At the front end of each conveyor strand the chain turns round a sprocket, just where pallets come in. Close that end so that no hand or splinter gets in, yet let a fitter open it quickly.

Datum: the sprocket's axis, y in the direction of travel, z up. Chain and sprocket reach 51 mm from the axis. Two side plates, 76 mm apart over their outer faces, end at y = -81. From z = 27 their top edges climb at 25 degrees to z = 45. A 6 mm steel wall between them closes the front up to z = 10 and can take a thread.

Pallets pass with their undersides at z = 50, and a loose board may scrape over your piece. There is no other load. Yearly need: 90.

One strip with one bend can close both the front and the slope above it. It is laser-cut from 1.5 mm stainless 304 and folded. Boards will scrape it now and then, and bare stainless has no coat to lose.

It is 76 wide, flush with the outer faces of the side plates. The front part runs from z = -38 up to the bend at 27, and the top part then follows the plates' 25 degree slope for 40 mm.

Its upper edge ends at about z = 47. That is about 3 mm under the passing pallets, and about 12 mm clear of the chain as it comes round.

A single M6 screw at z = -27 holds it to the front wall. It cannot swing far round that screw, because the sloping part lies within 1 mm of the side plates' edges. One screw out, and the sprocket is open.

The part in FreeCAD (millimetres):

```python
"""Sprocket cover. Its back lies on y = 0, which is y = -81 from the sprocket's axis; z is measured from that axis."""

import math
import FreeCAD as App
import Part
from FreeCAD import Vector

CLEAR = {4: 4.5, 5: 5.5, 6: 6.6, 8: 9, 10: 11, 12: 13.5, 16: 17.5, 20: 22}
RAIL = (60, 100, 3)
RAIL_PLATE = 8
HEAD_X = RAIL[0] / 2 + RAIL_PLATE
COVER = 1.5
COVER_SCREW_Z = -27
COVER_SLOPE = 25
NOSE_TOP = 27
FLANGE = 40

# The flange is bent with an inside radius of one thickness.
INSIDE = COVER
OUTSIDE = 2 * COVER
BEND = 90 - COVER_SLOPE


def on_bend(radius, angle):
    """The point of the side profile at an angle around the bend."""
    a = math.radians(angle)
    return Vector(-HEAD_X, INSIDE - radius * math.cos(a), NOSE_TOP + radius * math.sin(a))


slope = math.radians(COVER_SLOPE)
flange = Vector(0, math.cos(slope), math.sin(slope)) * FLANGE

bottom = COVER_SCREW_Z - 11
front_bottom = Vector(-HEAD_X, -COVER, bottom)
back_bottom = Vector(-HEAD_X, 0, bottom)
outer_start, outer_end = on_bend(OUTSIDE, 0), on_bend(OUTSIDE, BEND)
inner_start, inner_end = on_bend(INSIDE, 0), on_bend(INSIDE, BEND)
outer_tip = outer_end + flange
inner_tip = inner_end + flange

profile = Part.Wire([
    Part.LineSegment(front_bottom, outer_start).toShape(),
    Part.Arc(outer_start, on_bend(OUTSIDE, BEND / 2), outer_end).toShape(),
    Part.LineSegment(outer_end, outer_tip).toShape(),
    Part.LineSegment(outer_tip, inner_tip).toShape(),
    Part.LineSegment(inner_tip, inner_end).toShape(),
    Part.Arc(inner_end, on_bend(INSIDE, BEND / 2), inner_start).toShape(),
    Part.LineSegment(inner_start, back_bottom).toShape(),
    Part.LineSegment(back_bottom, front_bottom).toShape(),
])
cover = Part.Face(profile).extrude(Vector(2 * HEAD_X, 0, 0))

screw_hole = Part.makeCylinder(CLEAR[6] / 2, COVER + 2, Vector(0, 1, COVER_SCREW_Z), Vector(0, -1, 0))
cover = cover.cut(screw_hole)

result = cover
Part.show(result)
```
